- A robot's cast base stands flat on a pedestal. This part closes the opening in its sole and comes off to reach the motor and wiring.
- Datum: the base's vertical axis, at the sole; x forward, y left.
- Recess: 3 mm deep. Its outline is the tangents round three circles: R80 at (0, 0) and R7 at (−111, ±73).
- A rubber seal, 4.5 mm wide and 1 mm thick, 0.8 mm when squeezed, lies between the recess's floor and this part.
- Six M3 threads in the floor: (−110, ±72), (−25, ±72), (62, ±37).
- Nothing, screws included, may stand below the sole.
- Load: its own weight and the seal's pressure.
- Dust and oil mist. 200 a year.

The depth decides this part. Of the recess's 3 mm the seal takes 0.8, so a 2 mm sheet leaves 0.2 mm between plate and pedestal. The base then rests on its own sole and not on the lid.

Cap heads would stand out, so the seven M3 screws are countersunk. A 6.8 mm countersink at 90° down to a 3.4 mm hole is 1.7 mm deep, which 2 mm sheet just holds.

The outline follows the recess with 0.5 mm of play all round, enough for the paint. At the two front screws, the nearest to the edge, 3.9 mm of metal stays outside the countersink.

Aluminium 5052 doesn't rust under a painted edge and is strong enough, but 2 mm of it is too limp for a seal of solid rubber. Squeezed by a fifth, solid rubber of 50 Shore A pushes with at least 0.5 MPa, or 2.2 N on each millimetre of seal. With screws only at the two back corners, 144 mm apart, that would bow a 60 mm wide strip of the plate by 0.9 mm even if the screws held its ends level, and the whole squeeze is only 0.2 mm. Such a seal would lie loose there and could let oil mist in. The seal's designer is therefore asked for soft closed-cell nitrile foam (about 0.05 MPa), which stands oil, with a 9 mm hole at each screw and 2 mm of foam left round it. In each hole lies a steel washer, 9 mm across and 0.8 mm thick, or the screws would crush the foam.

A seventh screw holds the back edge, at (−110, 10). The base's designer is asked for its M3 thread, in a boss 13 mm across like those of the other six. In the middle of the edge that boss would leave the motor's mounting plate only 0.5 mm on its way out; 10 mm to the left it leaves 5 mm. Over the longest gap between screws, now 94 mm, the bow stays below 0.1 mm even if the strip's ends tilt freely, so at least half the squeeze remains.

The blank is cut by laser, the holes are drilled and countersunk from below, and the plate is deburred and painted.

The part in FreeCAD (millimetres):

```python
"""Bottom plate. z = 0 is its underside, which lies 0.2 mm above the sole."""

import math
import FreeCAD as App
import Part
from FreeCAD import Vector

CLEAR = {3: 3.4}  # ISO 273
PLATE_T = 2
BOTTOM = [(0, 0, 80), (-111, 73, 7), (-111, -73, 7)]  # the recess for the bottom plate
BOTTOM_SCREWS = [(-110, 72), (-110, -72), (-25, 72), (-25, -72), (62, 37), (62, -37), (-110, 10)]  # the last is off the middle, so that its boss clears the motor's way out
COUNTERSINK = {3: 6.8, 6: 13.5}


def chain(circles, inset=0.0):
    """The arcs and tangents round a chain of circles, in their order."""
    rings = [(Vector(x, y, 0), r - inset) for x, y, r in circles]
    turns = []
    for (a, ra), (b, rb) in zip(rings, rings[1:] + rings[:1]):
        turns.append(math.atan2(b.y - a.y, b.x - a.x) - math.acos((ra - rb) / (b - a).Length))
    edges = []
    for k, (centre, r) in enumerate(rings):
        next_centre, next_r = rings[(k + 1) % len(rings)]
        sweep = (turns[k] - turns[k - 1]) % (2 * math.pi)
        before, middle, after = [Vector(math.cos(t), math.sin(t), 0)
                                 for t in (turns[k - 1], turns[k - 1] + sweep / 2, turns[k])]
        edges.append(Part.Arc(centre + before * r, centre + middle * r, centre + after * r).toShape())
        edges.append(Part.LineSegment(centre + after * r, next_centre + after * next_r).toShape())
    return edges


part = Part.Face(Part.Wire(chain(BOTTOM, 0.5))).extrude(Vector(0, 0, PLATE_T))

# 90 degree countersinks, open at the underside
sink_r = COUNTERSINK[3] / 2
for x, y in BOTTOM_SCREWS:
    part = part.cut(Part.makeCylinder(CLEAR[3] / 2, PLATE_T + 2, Vector(x, y, -1)))
    part = part.cut(Part.makeCone(sink_r, 0, sink_r, Vector(x, y, 0)))

result = part
Part.show(result)
```
